Outer shell of a foam-filled refrigerator door: front, both sides, and a bonding edge for the inner panel behind.

- Datum: door's middle, upper edge of the bottom cap's rim. The top cap's rim is at 754 mm. Both caps are 592 mm wide and 43 mm deep.
- Openings in front: display, 90 × 90 mm, centre 692.5 mm up; lock, 16 mm with flats 14 mm apart, at −209 / 728.5 mm; spare 16 mm hole at +209 / 728.5 mm; M4 handle screws at −279 mm, 6 mm above and below 446.5 and 689.5 mm.
- Hinge and cable need the rear right corner free from +222 mm outward and 720 mm upward, to 14 mm behind the front.
- The door turns on a pin 13 mm inside its right face and 24 mm behind its front. Its corner may swing at most 10 mm past the cabinet's side, which lies 2.5 mm outside the door.
- Pull at the handle: 60 N. Wiped with 70% ethanol.
- 12,000 a year.

A single folded sheet closes front and sides without a seam where the door is wiped. It is 0.6 mm galvanised steel, punched, folded and powder coated. The foam bonded behind it gives the stiffness that so thin a sheet lacks.

- **Front corners.** They are bent to 10 mm inside radius. The corner then swings 24.2 mm from the pin's axis and passes the cabinet's side by 8.7 mm. A tight fold would pass it by more than 11 mm.
- **Rear edges.** The sides turn inward by 10 mm, which gives the inner panel a strip to bond to.
- **Hinge corner.** Side and rear edge are cut away over the top 35.5 mm. The cut starts 1 mm behind the front bend, so the rounded corner stays whole.
- **Openings.** The lock's hole has two flats, 14.2 mm apart, which keep the lock from turning with its key. The handle's holes are 4.5 mm, for M4 screws, and lie clear of the bend.

The part in FreeCAD (millimetres):

```python
"""Door skin.

x = 0 is the door's middle. The brief's heights start at z = 54.5, the skin's lower edge;
the door's front is at y = -60, and y grows to the rear.
"""

import FreeCAD as App
import Part
from FreeCAD import Vector

HALF = 298.5
SHEET = 0.6
SNAP_D = 16
DOOR_HALF, DOOR_FRONT, DOOR_REAR, DOOR_BOTTOM, DOOR_TOP, DOOR_R = 296, -60, -17, 52, 811, 10
CAP_T = 2.5
NOTCH_X = 219
NOTCH_Z = 773
DISPLAY_Z = 747
DISPLAY_WINDOW = 90
LOCK_X = 209
LOCK_Z = 783
LOCK_D = 16
LOCK_FLATS = 14
PIVOT = (-284, -95)
ARM_ZS = (501, 744)
BASE_SCREW = (5, 6)


def box(x0, x1, y0, y1, z0, z1):
    return Part.makeBox(x1 - x0, y1 - y0, z1 - z0, Vector(x0, y0, z0))


def door_block(inset, front_r, rear_r):
    """The door's full block, inset on its four sides, with rounded upright edges."""
    block = box(-DOOR_HALF + inset, DOOR_HALF - inset, DOOR_FRONT + inset, DOOR_REAR - inset,
                DOOR_BOTTOM + CAP_T, DOOR_TOP - CAP_T)
    middle = (DOOR_FRONT + DOOR_REAR) / 2
    upright = [e for e in block.Edges if e.BoundBox.ZLength > 1]
    block = block.makeFillet(front_r, [e for e in upright if e.CenterOfMass.y < middle])
    upright = [e for e in block.Edges
               if e.BoundBox.ZLength > 1 and abs(e.CenterOfMass.y - (DOOR_REAR - inset)) < 0.01]
    return block.makeFillet(rear_r, upright)


def disc(d, x, z):
    """A round cutter through the front sheet."""
    return Part.makeCylinder(d / 2, SHEET + 2, Vector(x, DOOR_FRONT - 1, z), Vector(0, 1, 0))


def window(w, h, x, z):
    """A rectangular cutter through the front sheet."""
    return box(x - w / 2, x + w / 2, DOOR_FRONT - 1, DOOR_FRONT + SHEET + 1, z - h / 2, z + h / 2)


def double_d(d, flats, x, z):
    return disc(d, x, z).common(window(flats, d + 2, x, z))


handle_holes = [(PIVOT[0] + BASE_SCREW[0], z + s * BASE_SCREW[1]) for z in ARM_ZS for s in (-1, 1)]

# folded sheet, open at the rear between its two flanges
part = door_block(0, DOOR_R + SHEET, 2 * SHEET).cut(door_block(SHEET, DOOR_R, SHEET))
part = part.cut(box(10 - DOOR_HALF, DOOR_HALF - 10, DOOR_REAR - 5, DOOR_REAR + 5, DOOR_BOTTOM, DOOR_TOP))

part = part.cut(box(NOTCH_X, HALF, DOOR_FRONT + DOOR_R + 1.6, 0, NOTCH_Z, DOOR_TOP))

cutters = [
    window(DISPLAY_WINDOW, DISPLAY_WINDOW, 0, DISPLAY_Z),
    double_d(LOCK_D + 0.2, LOCK_FLATS + 0.2, -LOCK_X, LOCK_Z),
    disc(SNAP_D, LOCK_X, LOCK_Z),
] + [disc(4.5, x, z) for x, z in handle_holes]
for cutter in cutters:
    part = part.cut(cutter)

result = part.removeSplitter()
Part.show(result)
```
